Seal a waste tank's lid against suction. The lid comes off for washing every day, and the seal must stay on it.

Sizes are about the tank's middle:

- Lid: a hanging rim, 192 × 114 outside with R18 corners and 10 deep. The seal goes round it.
- Tank: a flat top flange, 210 × 132, with a mouth of 193 × 115.
- Closed, the flat faces stand 3.1 apart. A second rim at the lid's edge, 206.4 × 128.4 inside, keeps them at least 2.7 apart.
- Two hand-fitted clamps close the joint, so the closing force must be low.
- Suction up to 8 kPa; urine, wash water, detergent.
- The moulded faces may be some tenths of a millimetre out of flat.
- 2,000 a year.

Low force and uneven moulded faces call for something much softer than solid rubber. Closed-cell silicone sponge presses back with only about 35 kPa at a quarter of its height, yet that is four times the 8 kPa it has to hold. It also stands detergent.

The ring is 5 mm thick. Closed to 3.1 mm it is squeezed by 38%, so a few tenths out of flat still leave good contact. The lid's outer rim keeps it from being crushed.

Its opening is 186 × 110 mm with R17 corners, which is 563 mm round against the rim's 581 mm. Stretched by 3%, it stays on the lid without glue, and can be pulled off for washing. An opening only 0.3 mm a side smaller than the rim would stretch it by only 2 mm, or 0.3%, which is less than die-cut sponge varies. The ring could then hang loose and drop off the lid.

The band is 6 mm wide, of which about 5 mm lies on the tank's flange. That leaves over 1 mm a side to the outer rim, room to spread.

A flat outline with one thickness is cut from sheet on a steel-rule die.

The model, in OpenSCAD:

```openscad
// Tank gasket.

$fn = 96;

GASKET_T = 5;
GASKET_W = 6;
GASKET_BORE = [186, 110, 17];  // it is stretched by 3% over the lid's rim, and so stays on

eps = 0.01;

// A rounded rectangle (length, width, radius) drawn in by that much all round.
function inset(size, by) = [size[0] - 2 * by, size[1] - 2 * by, size[2] - by];

GASKET = inset(GASKET_BORE, -GASKET_W);

module rounded_rectangle(size) {
    offset(r = size[2])
        square([size[0] - 2 * size[2], size[1] - 2 * size[2]], center = true);
}

difference() {
    linear_extrude(height = GASKET_T)
        rounded_rectangle(GASKET);
    translate([0, 0, -eps])
        linear_extrude(height = GASKET_T + 2 * eps)
            rounded_rectangle(GASKET_BORE);
}
```
